Close the chain side of a field robot's leg against splashes and dust (IP54); 60 a year. Take x to the right and z up from the wheel axle, seen from outside. The 8 mm leg plate's edge runs 4 mm inside the corners (−190, 508), (128, 508), (192, 442), (192, 320), (97, −55), (57, −95), (−57, −95), (−97, −55), (−190, 270). Foam tape, 3 mm thick, lies round it, and above z = 320 a second cover meets yours at mid-thickness.

From the plate's outer face the 35 mm axle tip reaches 56 mm, its 52 mm nut 52, and the upper shaft 48. That shaft is at x = −104 and slides from z = 393 to 409.5. M8 threads wait 31 mm out on the sloping edges, at z = 285 and 40 on the right, 240 and 40 on the left. Two M6 screws come from above at x = −145 and 85, 19 mm out.

The cover is a tray of 2 mm DC01: one face with a wall folded along each of the nine edges. Its corners are welded tight, because an open seam would let water onto the chain. The walls are 62 mm deep and stop at the middle of the leg plate, so they squeeze the foam tape to 2 mm.

The face's inner side is 56 mm from the plate, 4 mm clear of the nut but level with the axle's tip. Making the whole tray deeper would widen the leg, so I cut a 42 mm opening there, to be closed by a welded cap. The upper shaft needs neither opening nor cap: it ends 8 mm short of the face's inner side, all along its slide.

Four 9 mm holes take the M8 screws. The M6 screws come from above with no room for a spanner inside, so the top wall has two 8.7 mm holes for pressed-in nuts.

The part in build123d (millimetres):

```python
"""Chain cover mirrored: it is built facing +y, then mirrored to face -y.
x and z run from the wheel axle; outward is -y, and the leg plate's outer face lies at y = -89."""

import math
from build123d import *

CLEAR = {3: 3.4, 4: 4.5, 5: 5.5, 6: 6.6, 8: 9, 10: 11, 12: 13.5, 16: 16.5, 20: 21}  # holes for screws
CLINCH_HOLE = 8.7  # self-clinching nut M6
LEG_TOP = 508
BOX_FLOOR = 320
CASE_Y = 147
SEAM_Y = 85
LEG_OUTLINE = [(-190, LEG_TOP), (128, LEG_TOP), (192, 442), (192, BOX_FLOOR), (97, -55), (57, -95), (-57, -95), (-97, -55), (-190, 270)]
LEG_Y, LEG_T, COVER_T = 81, 8, 2  # inner face of the leg plate
CAP_D = 50
LUG_HOLE = 31
CASE_SCREWS = [(3, 285), (3, 40), (7, 40), (7, 240)]
TOP_SCREWS = [(-145, 108), (85, 108)]
Y = Vector(0, 1, 0)
Z = Vector(0, 0, 1)
CUT = Mode.SUBTRACT


def inset(corners, normal, backs):
    """The corners of a flat polygon whose edges are each set back by so much."""
    ways = [(b - a).normalized() for a, b in zip(corners, corners[1:] + corners[:1])]
    turns = [ways[k - 1].cross(ways[k]).dot(normal) for k in range(len(ways))]
    return [p + (ways[k] * backs[k - 1] - ways[k - 1] * backs[k]) / turns[k] for k, p in enumerate(corners)]


def pins(d, points, way, length, mode=Mode.ADD):
    """Cylinders that start at the points and run along way."""
    add([Solid.make_cylinder(d / 2, length, Plane(Vector(p), z_dir=way)) for p in points], mode=mode)


def drill(d, points, way, depth):
    pins(d, points, way, depth, CUT)


def fold(skin, picks, t, inside, r=None):
    """Folded sheet. skin: flat panels by name, as corners on the outer side. picks: those of this piece, each bent from the first before it that it meets.
    Every other edge between two panels is an open corner seam. inside: a point on the metal's side of the first pick. r: the inner radius."""
    r, skin = r or t, {name: [Vector(p) for p in corners] for name, corners in skin.items()}
    edges = lambda name: list(zip(skin[name], skin[name][1:] + skin[name][:1]))
    normal = lambda name: sum((a.cross(b) for a, b in edges(name)), Vector()).normalized()
    beside = lambda name, a, b: next((other for other in skin if other != name and ((a, b) in edges(other) or (b, a) in edges(other))), None)
    if normal(picks[0]).dot(Vector(inside) - skin[picks[0]][0]) > 0:
        skin[picks[0]].reverse()
    for name in (wound := [picks[0]]):
        for a, b in edges(name):
            if (other := beside(name, a, b)) not in (None, *wound):
                wound.append(other)
                if (a, b) in edges(other):
                    skin[other].reverse()
    parent = {name: next(p for p in picks[:k] if p in [beside(name, *e) for e in edges(name)]) for k, name in enumerate(picks) if k}
    solids, lips = [], {}
    for name in picks:
        n, backs, meets = normal(name), [], []
        for a, b in edges(name):
            other = beside(name, a, b)
            free, bent = other is None, (name, other) in parent.items() or (other, name) in parent.items()
            convex = not free and normal(other).dot(n.cross(b - a)) < 0
            slope = 0 if free else math.tan(math.radians(n.get_angle(normal(other))) / 2)
            backs.append(0 if free else (r + t * convex) * slope if bent else t * convex * slope + (0.15 if other in picks else 0.02))
            meets.append((other, convex, bent))
        flat = inset(skin[name], n, backs)
        solids.append(Solid.extrude(Face(Wire.make_polygon(flat)), -n * t))
        for k, (other, convex, _) in enumerate(meets):  # a relief where two bends meet
            a, b = flat[k], flat[(k + 1) % len(flat)]
            relief = (b - a).normalized() * 0.75 * t
            lips[name, other] = a + relief * meets[k - 1][2], b - relief * meets[(k + 1) % len(flat)][2], convex
    for name, other in parent.items():
        (a, b, convex), (d, c, _) = lips[other, name], lips[name, other]
        n, way = normal(other), (b - a).normalized()
        a, b = a + way * max(0, (c - a).dot(way)), b + way * min(0, (d - b).dot(way))
        axis = Axis(a - n * (r + t) if convex else a + n * r, n.cross(normal(name)))
        solids.append(Solid.revolve(Face(Wire.make_polygon([a, b, b - n * t, a - n * t])), n.get_angle(normal(name)), axis))
    return solids[0].fuse(*solids[1:], tol=1e-4).clean()


def leg_edge(k, z):
    """The point at height z on edge k of the leg's outline, and the edge's outward normal."""
    (x0, z0), (x1, z1) = LEG_OUTLINE[k], LEG_OUTLINE[(k + 1) % len(LEG_OUTLINE)]
    return Vector(x0 + (x1 - x0) * (z - z0) / (z1 - z0), 0, z), Vector(z0 - z1, 0, x1 - x0).normalized()


def walls(corners, y0, y1):
    """Panels that stand on the edges of an outline in x and z."""
    return {k: [(a[0], y0, a[1]), (b[0], y0, b[1]), (b[0], y1, b[1]), (a[0], y1, a[1])] for k, (a, b) in enumerate(zip(corners, corners[1:] + corners[:1]))}


def make_chain_cover():
    skin = {"face": [(x, CASE_Y, z) for x, z in LEG_OUTLINE], **walls(LEG_OUTLINE, SEAM_Y, CASE_Y)}
    with BuildPart() as part:
        add(fold(skin, list(skin), COVER_T, (0, 0, 0)))
        drill(CAP_D - 8, [(0, CASE_Y, 0)], -Y, COVER_T)  # for the axle's tip, under a welded cap
        drill(CLINCH_HOLE, [(x, y, LEG_TOP) for x, y in TOP_SCREWS], -Z, COVER_T)
        for point, out in (leg_edge(*s) for s in CASE_SCREWS):
            drill(CLEAR[8], [point + out + Y * (LEG_Y + LEG_T + LUG_HOLE)], -out, 2 * COVER_T)
    return part.part


piece = make_chain_cover()

with BuildPart() as part:
    add(piece)
    mirror(about=Plane.XZ, mode=Mode.REPLACE)

result = part.part
```
